Between a servo motor's housing and its encoder cover sits the piece that centres the rotor's rear bearing; it sees 97 N across, 110 N of spring preload and about 110 °C, and both joints must be watertight. With the housing's rear face as zero and rearward positive, the housing ends in a 74.6 mm bore, and the cover's equal bore starts at 7 mm; eight M3 screws pass at (±21, ±36) and (±36, ±21). The outside carries on the housing's, 80 mm across four flats 50 mm wide, and at its corners it must clear the 10 mm heads of four M6 mounting bolts on a 90 mm circle. The 35 x 11 mm bearing lies from -8.3 to 2.7 mm and must be free to slide, with a 1.7 mm wave washer and a 0.3 mm shim behind it; a 12 mm shaft tail runs on through, the encoder's mount is screwed down at 7 mm by two M3 at (±30, 0), an earth lug needs an M3 and bare metal on the front side, and the O-rings are 72 x 1.5 mm. Yearly need: 100,000.

One die casting in A380 joins two spigots, a bearing hub and a web. The front spigot and the bearing seat are turned in one chucking, so the bearing is true to the housing.

Each spigot is 74.56 mm across and 4.5 mm long, which leaves 0.04 mm in its bore. Its groove has a floor of 72.2 mm, so the 1.5 mm ring is squeezed into 1.2 mm, a fifth.

The hub reaches 8.8 mm forward, just past the bearing. Its seat ends at 4.7 mm: bearing, washer and shim fill it exactly at the spring's working height. The shaft's tail passes a 14 mm hole with 1 mm all round.

The web is only 3 mm thick, and six ribs tie hub to rim. Small bosses give the M3 threads depth. The earth boss is faced after painting, so the lug touches metal. The outside has a lobe round each of the eight clearance holes.

The model, in CadQuery:

```python
"""Rear shield."""

import math
import cadquery as cq

FRAME, LENGTH = 80, 138.3
FLAT_W, LOBE_R, ROOT_R = 50, 3, 1
RELIEF_D = 79  # clears the 10 mm heads of M6 mounting bolts
TIE_X, TIE_Y = 21, 36
SHIELD_T, COVER_L = 7, 31
HOUSING_L = LENGTH - COVER_L - SHIELD_T
STOCK, GATE_STOCK = 0.5, 0.8  # left on cast faces for the lathe; more where the gate enters
EDGE = 0.5  # lead-in chamfers
CLEAR = {2: 2.2, 2.5: 2.9, 3: 3.4, 4: 4.5}
REAR_BEARING = (15, 35, 11, 21.4)  # 6202
REAR_BEARING_Z = 92
WAVE_H = 1.7
SHIM_T = 0.3
RIB_T = 2.5
RIBS = 6
SCREW_BOSS_D = 7
REGISTER_D = 74.6
SLIDE_DRAFT = 1.5  # on the lobes' flanks
SPIGOT_L, SPIGOT_BORE, SPIGOT_PLAY = 4.5, 68, 0.04
GROOVE_D, GROOVE_W, GROOVE_AT = 72.2, 2, 1.2
WEB_T, HUB_D, HUB_LEAD, SHAFT_HOLE_D = 3, 42, 0.5, 14
EARTH_R = 28
EARTH_ANGLE = 210
EARTH_Z = -1.5
EARTH_FACE_D = 8
SHELL_DRAFT = 1
WING_SCREW_R = 30


def slope(degrees):
    return math.tan(math.radians(degrees))


def polar(radius, degrees):
    return radius * math.cos(math.radians(degrees)), radius * math.sin(math.radians(degrees))


def turned_by(point, degrees):
    (x, y), (c, s) = point, polar(1, degrees)
    return x * c - y * s, x * s + y * c


SHIELD_TIES = [turned_by((TIE_X, TIE_Y), 90 * k) for k in range(4)]
COVER_TIES = [turned_by((-TIE_X, TIE_Y), 90 * k) for k in range(4)]
WING_SCREWS = [(-WING_SCREW_R, 0), (WING_SCREW_R, 0)]
EARTH_SCREW = polar(EARTH_R, EARTH_ANGLE)


def outline(*corners):
    """A closed outline through corners (u, v), or (u, v, radius) where it is rounded."""
    points = [c[:2] for c in corners]
    sketch = cq.Sketch().polygon([*points, points[0]])
    for u, v, radius in (c for c in corners if len(c) == 3):
        sketch = sketch.vertices(cq.selectors.NearestToPointSelector((u, v, 0))).fillet(radius).reset()
    return sketch


def turned(*corners):
    """Half a section through the axis, as (radius, z), revolved."""
    return cq.Workplane("XZ").placeSketch(outline(*corners)).revolve(360, (0, 0, 0), (0, 1, 0))


def body_outline():
    """The body's section: four flats, and corners relieved for the mounting bolts. The lobes' flanks lean in from their roots."""
    half, flat, relief = FRAME / 2, FLAT_W / 2, RELIEF_D / 2
    root = math.sqrt(relief**2 - flat**2)
    crest = flat - (half - root) * slope(SLIDE_DRAFT)
    path = cq.Workplane("XY").moveTo(root, -flat)
    for k in range(4):
        at = lambda x, y: turned_by((x, y), 90 * k)
        path = (
            path.lineTo(*at(half, -crest))
            .lineTo(*at(half, crest))
            .lineTo(*at(root, flat))
            .threePointArc(polar(relief, 45 + 90 * k), at(flat, root))
        )
    crests = ">X or <X or >Y or <Y"
    return (
        cq.Sketch()
        .face(path.close().val())
        .vertices(f"not ({crests})")
        .fillet(ROOT_R)
        .reset()
        .vertices(crests)
        .fillet(LOBE_R)
        .reset()
    )


SHIELD_SEAT_Z = REAR_BEARING_Z - HOUSING_L + REAR_BEARING[2] + WAVE_H + SHIM_T
SHIELD_HUB_Z = REAR_BEARING_Z - HOUSING_L - HUB_LEAD


def rear_shield_casting():
    front, back, web = -SPIGOT_L - STOCK, SHIELD_T + SPIGOT_L + STOCK, SHIELD_T - WEB_T
    spigot, inside, seat, hub = REGISTER_D / 2 + STOCK, SPIGOT_BORE / 2, REAR_BEARING[1] / 2 - STOCK, SHIELD_HUB_Z - STOCK
    casting = (
        cq.Workplane("XY", origin=(0, 0, -GATE_STOCK))
        .placeSketch(body_outline())
        .extrude(SHIELD_T + GATE_STOCK + STOCK, taper=SHELL_DRAFT)
        .cut(cq.Workplane("XY").circle(inside + 1).extrude(FRAME / 2, both=True))
    )
    casting = casting.union(turned(
        (spigot + 0.1, 0), (spigot - 0.1, front), (inside + 0.5, front), (inside, web, 1), (HUB_D / 2 + 0.6, web, 1), (HUB_D / 2, hub), (seat + 0.1, hub),
        (seat - 0.5, SHIELD_SEAT_Z - STOCK, 0.8), (SHAFT_HOLE_D / 2 - 0.3, SHIELD_SEAT_Z - STOCK), (SHAFT_HOLE_D / 2 - 0.5, SHIELD_T), (inside + 0.2, SHIELD_T, 0.5),
        (inside + 0.5, back), (spigot - 0.1, back), (spigot + 0.1, SHIELD_T)))
    ribs = (
        cq.Workplane("XY", origin=(0, 0, web + 1))
        .polarArray((HUB_D + SPIGOT_BORE) / 4, 0, 360, RIBS)
        .rect((SPIGOT_BORE - HUB_D) / 2 + 3, RIB_T + 0.5)
        .extrude(-web, taper=3)
    )
    casting = casting.union(ribs)
    for (x, y), top in [*[(at, 0.5) for at in WING_SCREWS], (EARTH_SCREW, EARTH_Z - STOCK)]:
        boss = cq.Solid.makeCone(SCREW_BOSS_D / 2, SCREW_BOSS_D / 2 + 0.3, web + 1 - top, cq.Vector(x, y, top), cq.Vector(0, 0, 1))
        casting = casting.union(cq.Workplane(obj=boss))
    return casting


def spigot_section(face, way):
    """A spigot with its O-ring groove, from the face outward: (radius, z)."""
    r, z = (REGISTER_D - SPIGOT_PLAY) / 2, lambda along: face + way * along
    return [(r, z(0)), (r, z(GROOVE_AT)), (GROOVE_D / 2, z(GROOVE_AT)), (GROOVE_D / 2, z(GROOVE_AT + GROOVE_W)), (r, z(GROOVE_AT + GROOVE_W)),
            (r, z(SPIGOT_L - EDGE)), (r - EDGE, z(SPIGOT_L))]


seat, hub, clear = REAR_BEARING[1] / 2, SHIELD_HUB_Z, SPIGOT_BORE / 2 - 0.5
shield = (
    rear_shield_casting()
    .cut(turned(
        (FRAME, 0), *spigot_section(0, -1), (clear, -SPIGOT_L), (clear, hub), (seat + EDGE, hub), (seat, hub + EDGE), (seat, SHIELD_SEAT_Z),
        (SHAFT_HOLE_D / 2, SHIELD_SEAT_Z), (SHAFT_HOLE_D / 2, FRAME), (0, FRAME), (0, -FRAME), (FRAME, -FRAME)))
    .cut(turned((FRAME, SHIELD_T), *spigot_section(SHIELD_T, 1), (0, SHIELD_T + SPIGOT_L), (0, FRAME), (FRAME, FRAME)))
    .pushPoints([*SHIELD_TIES, *COVER_TIES])
    .circle(CLEAR[3] / 2)
    .cutThruAll()
    .pushPoints([*WING_SCREWS, EARTH_SCREW])
    .circle(3 / 2)  # M3
    .cutThruAll()
    .cut(cq.Workplane("XY", origin=(*EARTH_SCREW, EARTH_Z)).circle(EARTH_FACE_D / 2).extrude(-2 * STOCK))  # bare metal for the earth lug
)

result = shield
```
